- Top plate of a welded rear axle beam, which joins two swivel casters and rocks on a lengthwise pin.
- Datum: the pin's axis at mid-beam; x forward, y left.
- The casters are centred at x = -14, y = ±325. Their plates (85 in x, 100 in y) bolt against the underside with four M8 screws on 60 (x) by 80 (y).
- Each caster pushes up with 4 kN, or 4.5 when its wheels trail inward. They trail 40 from the swivel, in any direction.
- Two webs, 8 thick, are welded underneath at x = ±22 to ±30, out to y = ±240.
- The pin's sleeve, 60 in diameter, lies under the plate from x = -57 to 57. Its bores are machined after welding, so both of its ends must stay open to a chuck.
- Frame walls stand at x = -61, out to y = ±244, and at x = 61, out to y = ±94.
- Stops meet the top face near y = ±97.
- 400 a year.

The hard spot is just outside the webs, at y = 240, where the plate alone carries the caster. With the wheel trailing outward the lever is 325 + 40 - 240 = 125, so 4 kN makes 500 N m. The plate is about 83 wide there. At 15 thick it sees 160 MPa, which S355 bears with room for bumps.

It is a flat laser-cut piece, 760 long. The ends are 95 wide, to back the casters' bolts. The middle narrows to 74: that covers both webs with 7 left outside each for the weld, and leaves 20 of the sleeve free at either end for the chuck.

The step between the two widths is slanted and rounded by 20, as it lies close to the highest stress. The caster holes are drilled and countersunk from above for M8. The top stays plain where the stops land.

The model, in FreeCAD:

```python
"""Beam top. Narrow in the middle, so that both ends of the sleeve stand free to be gripped.
z = 0 is its underside, 36 above the pin's axis."""

import FreeCAD as App
import Part
from FreeCAD import Vector


def grid(dx, dy, x=0, y=0):
    return [(x + i * dx / 2, y + j * dy / 2) for i in (-1, 1) for j in (-1, 1)]


CLEAR = {3: 3.4, 4: 4.5, 5: 5.5, 6: 6.6, 8: 9, 10: 11, 12: 13.5}
WEB_T = 6
BULKHEAD_X = 612
MID_WALL_X = 484
CASTER_X = 565
CASTER_Y = 325
CASTER_SCREWS = grid(60, 80)
CARRIER_T = 15
CARRIER_W = 110
BEAM_X = -(BULKHEAD_X + MID_WALL_X + WEB_T) / 2
BEAM_WEB_T = 8
BEAM_WEB_X = 22


def plate(points, thickness):
    """A plate with a closed outline; a third number rounds that corner."""
    corners = [Vector(x, y, 0) for x, y, r in points]
    wire = Part.makePolygon(corners + corners[:1])
    body = Part.Face(wire).extrude(Vector(0, 0, thickness))
    for x, y, r in points:
        middle = Vector(x, y, thickness / 2)
        edges = [e for e in body.Edges if e.CenterOfMass.distanceToPoint(middle) < 0.001]
        body = body.makeFillet(r, edges)
    return body


def countersink(body, points, z, size):
    """For ISO 10642 screws."""
    radius, head = CLEAR[size] / 2, 1.12 * size
    down = Vector(0, 0, -1)
    for x, y in points:
        place = Vector(x, y, z)
        body = body.cut(Part.makeCylinder(radius, z, place, down))
        body = body.cut(Part.makeCone(head, radius, head - radius, place, down))
    return body


SIDES = (1, -1)  # left, right

waist, end, caster = BEAM_WEB_X + BEAM_WEB_T + 7, CASTER_Y + CARRIER_W / 2, -CASTER_X - BEAM_X
left = [(waist, end, 8), (caster - 44, end, 8), (caster - 44, CASTER_Y - CARRIER_W / 2, 20), (-waist, CASTER_Y - CARRIER_W, 20)]
top = plate(left + [(x, -y, r) for x, y, r in left[::-1]], CARRIER_T)
screws = [(caster + x, s * CASTER_Y + y) for s in SIDES for x, y in CASTER_SCREWS]
top = countersink(top, screws, CARRIER_T, 8)

result = top
Part.show(result)
```
